Where a robot's vertical shaft leaves the forearm, a cover has to close the hole and take the end stop of the upward stroke. Datum: the shaft's axis and the forearm's underside.

- The shaft is 16 mm across; it slides and turns, and must not touch the cover.
- The forearm has a 40 mm hole through its 5 mm floor, with four M3 threads on a 52 mm circle, at 45° to the arm's length. A belt pulley turns 6 mm above the floor, and nothing may reach it. The flat underside is 80 mm across.
- A rubber buffer ring, 22 mm outside and 4 mm high, is glued in, with its lower face 9 mm below the underside. The tool's 32 mm hub presses on it from below with up to 370 N and must then touch only the ring. If the lift runs away, the hub arrives at 1.1 m/s with a 5 kg load and the spinning lift drive behind it, together like 15 kg, and the cover must stop it.
- It is seen from below by everyone at the table.
- 500 a year.

The hub pushes upwards, so the cover should bear straight on the forearm and leave its screws unloaded. A flange 68 mm across does that, with a 39.8 mm spigot that rises 3 mm into the hole and centres it.

Turned 6061-T6 suits a round piece with a spigot, a bore and a recess on one axis. The bore is 17 mm, 0.5 mm clear of the shaft all round. The buffer ring sits 3 mm deep in the lower end, which is 8 mm below the arm. So 1 mm of rubber stands proud; a test must show that this keeps the hub off the metal at 370 N. In a runaway it won't. To the load's 5 kg come 0.6 kg of shaft and fittings, and the spinning nut, pulleys and motor, which through the screw's 16 mm lead act like about 9 kg more. Some 15 kg at 1.1 m/s bring 9 J, which is 9 kN on average over 1 mm, so the hub must be expected to strike the metal. A 15 kg weight dropped 62 mm onto the ring brings the same 9 J; this second test must show that cover and forearm stay whole.

Screw heads need a flat seat, but the middle needs height. The mill therefore clears four bays down to a 2.5 mm flange and leaves a 27 mm hub with four ribs, 4 mm wide. Each bay has one M3 screw. Its corners are rounded with 3.5 mm, and tumbling smooths the edges before the paint.

The part in CadQuery (millimetres):

```python
"""Shaft boss."""

import cadquery as cq

CLEAR = {3: 3.4, 4: 4.5, 5: 5.5, 6: 6.6, 8: 9}
LEAD_IN = 0.5
BELLY_D, BELLY_HUB, BELLY_RIM, BELLY_H, BELLY_PILOT, BELLY_CIRCLE, BELLY_SEAT = 68, 27, 4, 8, 40, 52, 2.5
BELLY_RIB, BELLY_RIB_R = 4, 3.5
WIPER = (22, 4)
SHAFT_D = 16


def half_section(points):
    """A turned profile from (diameter, z) corners."""
    return cq.Workplane("XZ").polyline([(d / 2, z) for d, z in points]).close()


BELLY_PROFILE = [
    (SHAFT_D + 1, 3), (SHAFT_D + 1, WIPER[1] - 1 - BELLY_H), (WIPER[0], WIPER[1] - 1 - BELLY_H), (WIPER[0], -BELLY_H), (BELLY_HUB, -BELLY_H),
    (BELLY_D, -BELLY_RIM), (BELLY_D, 0), (BELLY_PILOT - 0.2, 0), (BELLY_PILOT - 0.2, 3 - LEAD_IN), (BELLY_PILOT - 1.2, 3),
]


def belly_bays():
    """The four bays between the boss's ribs."""
    return (
        cq.Workplane("XY", origin=(0, 0, -BELLY_SEAT))
        .circle(BELLY_D / 2 + 2 * BELLY_RIB_R)
        .circle(BELLY_HUB / 2)
        .extrude(-BELLY_H)
        .cut(cq.Workplane("XY").box(2 * BELLY_D, BELLY_RIB, 4 * BELLY_H))
        .cut(cq.Workplane("XY").box(BELLY_RIB, 2 * BELLY_D, 4 * BELLY_H))
        .edges("|Z")
        .fillet(BELLY_RIB_R)
    )


boss = half_section(BELLY_PROFILE).revolve(360, (0, 0), (0, 1)).cut(belly_bays())
holes = (
    cq.Workplane("XY")
    .polarArray(BELLY_CIRCLE / 2, 45, 360, 4)
    .circle(CLEAR[3] / 2)
    .extrude(-BELLY_SEAT)
)

result = boss.cut(holes)
```
